A robot's gripper has to stay level while its arm swings. Two parallel bars, one on each side of the arm, see to that, and you design the bar.

The arm measures 246 mm from pivot to pivot, and the bar must match it. At each end it turns on a fixed pin with a shoulder 10 mm in diameter and 5.5 mm long. A dry flanged bush goes between: 12 mm outside, with a flange 1 mm thick.

A 10 kg pot out in front pulls each bar with up to 400 N. If the gripper runs into something, the bar is pushed instead, with about the same force. At the bottom of the swing a 22 mm washer on the arm's pivot lies 40 mm from the bar's centre line. Nobody will grease it, and it lives outdoors. Make 120 a year.

Only the eye distance has to be accurate, so this is a flat aluminium bar, laser-cut, with both eyes reamed in one jig at 246 mm. Equal bars keep the head from twisting, and the jig makes them equal.

The pin's shoulder sets the thickness: 5.5 less the 1 mm flange, less half a millimetre of play, leaves 4 mm.

A width of 22 mm leaves 5 mm of metal on each side of the 12 mm eye. In pull that gives 400 / (10 × 4) = 10 N/mm². Push is the harder case for a thin bar. With I = 22 × 4³ / 12 = 117 mm⁴ it buckles at about 1300 N, three times the load.

The ends are round, as nothing needs a corner there. The bar passes the pivot's washer with 40 − 11 − 11 = 18 mm to spare.

The model, in CadQuery:

```python
"""Level link."""

import cadquery as cq

ARM_L = 246
ARM_T = 4
LEVEL_W = 22

length = ARM_L
width = LEVEL_W
bore = 12

result = (
    cq.Workplane("XY")
    .center(length / 2, 0)
    .slot2D(length + width, width)
    .extrude(ARM_T)
    .cut(
        cq.Workplane("XY")
        .pushPoints([(x, 0) for x in (0, length)])
        .circle(bore / 2)
        .extrude(ARM_T)
    )
)
```
